The carrier joins an air ram to a flat blade and keeps the blade level. Five a year, wet and washed hot.

Datum: the rod's axis, and the face of the housing the blade enters, with the ram fully out. Distances run forward from that face.

- **Coupling on the rod:** 22 mm collar with its rear face at 27.5 mm, then a neck 15 mm across and 8.2 mm long, then a head 22 mm across and 4.8 mm long. It must float sideways.
- **Blade:** 2 mm thick, 74.5 mm wide, top face 12.2 mm below the axis, square heel at 21.5 mm. M5 screws from below, 27 mm to each side, at 14.5 mm.
- **Guide shoes:** one on each flank, 47.5 mm from the axis. M3 screws 7 mm below the axis, at 19.5 and 35.5 mm.

The ram may overrun by 3.4 mm. Drawn back 80 mm, nothing may reach the cylinder's plate, which then stands at 52.5 mm. Its spigot and screws fill the middle 42.5 mm. Thrust is 643 N at worst.

The thrust enters on the rod's axis and leaves 13 mm lower, so the carrier needs guides with some length. There is little room for that in the middle, where the coupling, spigot and screws are. The carrier is therefore a U: a short centre 20 mm long and two wings running 17 mm farther forward beside them. The wings stop 8 mm short of the cylinder's plate, and the rear face stays 7.5 mm from the housing.

It is milled from 304 flat bar, with blade seat and T-slot in one set-up. The slot is 16 mm wide through an 8 mm lip, with a 31 × 7 mm chamber behind it for the coupling's head. It runs through the full height, so the carrier simply drops on.

The blade's heel butts against a 1.5 mm step, which keeps cutting force off its screws. With the slot taken out, 58.5 × 1.5 mm bears: 643 / 88 = 7.3 MPa. M5 threads go 10 mm up from the seat, and M3 threads 8 mm into the flanks.

The model, in FreeCAD:

```python
"""Carrier, with the ram fully out. The rod's axis is x = 0, z = 0; the housing's face lies at y = -59.5, and forward is -y."""

import math

import FreeCAD as App
import Part
from FreeCAD import Vector

PITCH = {3: 0.5, 4: 0.7, 5: 0.8, 6: 1, 8: 1.25, 10: 1.5, 12: 1.75}
INNER = 50
SEAT_R = 5.5
CROSS_Y = 198
CROSS_T = 12
GUIDE_W = 10
GUIDE_UP = -7
STROKE = 80
ROD_OUT = 26
CYLINDER_Y = -CROSS_Y - CROSS_T / 2
NUT_T = 5
COUPLING_Y = CYLINDER_Y + ROD_OUT + 1 + NUT_T
COUPLING_BODY = 5
BLADE_T = 2
BLADE_SCREWS, BLADE_THREAD, BLADE_PLAY = [(-27, -74), (27, -74)], 10, 0.2
PARTING = GUIDE_UP - GUIDE_W / 2
BLADE_UP = PARTING - BLADE_PLAY - BLADE_T / 2
CARRIER_FRONT = COUPLING_Y + COUPLING_BODY + STROKE
CARRIER_HALF, CARRIER_END, CARRIER_HIGH, WING_X, WING_END = 47.5, -67, 8, 33, -104
LIP, T_NECK, T_HEAD, T_ROOM, STEP_Y, STEP_H = 8, 16, 31, 7, -81, 1.5
BLADE_SEAT = BLADE_UP + BLADE_T / 2
CARRIER_LOW = BLADE_SEAT - STEP_H
SHOE_Y = -87
SHOE_THREAD = 8
SHOE_SCREWS = (-8, 8)
X = Vector(1, 0, 0)
Z = Vector(0, 0, 1)


def pegs(points, way, d, length):
    """Round bosses that start at the points and run along way."""
    return [Part.makeCylinder(d / 2, length, Vector(*p), way) for p in points]


def holes(shape, points, way, d, depth):
    return shape.cut(pegs(points, way, d, depth))


def tapped(shape, points, way, d, depth, pitches=3):
    """Blind threads, with the core drilled some pitches deeper."""
    shape = holes(shape, points, way, d, depth)
    return holes(shape, points, way, d - PITCH[d], depth + pitches * PITCH[d])


def carrier_outline():
    def at(x, y):
        return Vector(x, y, CARRIER_LOW)

    right = [(WING_X, CARRIER_FRONT - SEAT_R), (WING_X, WING_END), (CARRIER_HALF, WING_END), (CARRIER_HALF, CARRIER_END)]
    points = [at(x, y) for x, y in right] + [at(-x, y) for x, y in reversed(right)]
    flat = WING_X - SEAT_R
    mid_x = flat + SEAT_R * math.sqrt(0.5)
    mid_y = CARRIER_FRONT - SEAT_R + SEAT_R * math.sqrt(0.5)
    left_end, right_end = at(-flat, CARRIER_FRONT), at(flat, CARRIER_FRONT)
    edges = Part.makePolygon(points).Edges + [
        Part.Arc(points[-1], at(-mid_x, mid_y), left_end).toShape(),
        Part.LineSegment(left_end, right_end).toShape(),
        Part.Arc(right_end, at(mid_x, mid_y), points[0]).toShape(),
    ]
    return Part.Face(Part.Wire(edges))


def slot(length, width, center):
    """A face with round ends, long in x."""
    r = width / 2
    h = length / 2 - r
    a, b = center + Vector(-h, -r, 0), center + Vector(h, -r, 0)
    c, d = center + Vector(h, r, 0), center + Vector(-h, r, 0)
    return Part.Face(Part.Wire([
        Part.LineSegment(a, b).toShape(),
        Part.Arc(b, center + Vector(h + r, 0, 0), c).toShape(),
        Part.LineSegment(c, d).toShape(),
        Part.Arc(d, center + Vector(-h - r, 0, 0), a).toShape(),
    ]))


height = CARRIER_HIGH - CARRIER_LOW
p = carrier_outline().extrude(Z * height)

# T-slot for the coupling
neck = Part.makeBox(T_NECK, LIP + 2, height, Vector(-T_NECK / 2, CARRIER_FRONT - 1, CARRIER_LOW))
head = slot(T_HEAD, T_ROOM, Vector(0, CARRIER_FRONT + LIP + T_ROOM / 2, CARRIER_LOW)).extrude(Z * height)
p = p.cut(neck).cut(head)

# the step takes the blade's thrust
p = p.cut(Part.makeBox(2 * INNER, CARRIER_END - STEP_Y, STEP_H, Vector(-INNER, STEP_Y, CARRIER_LOW)))

p = tapped(p, [(x, y, BLADE_SEAT) for x, y in BLADE_SCREWS], Z, 5, BLADE_THREAD)
for side in (-1, 1):
    p = tapped(p, [(side * CARRIER_HALF, SHOE_Y + y, GUIDE_UP) for y in SHOE_SCREWS], X * -side, 3, SHOE_THREAD)

result = p.removeSplitter()
Part.show(result)
```
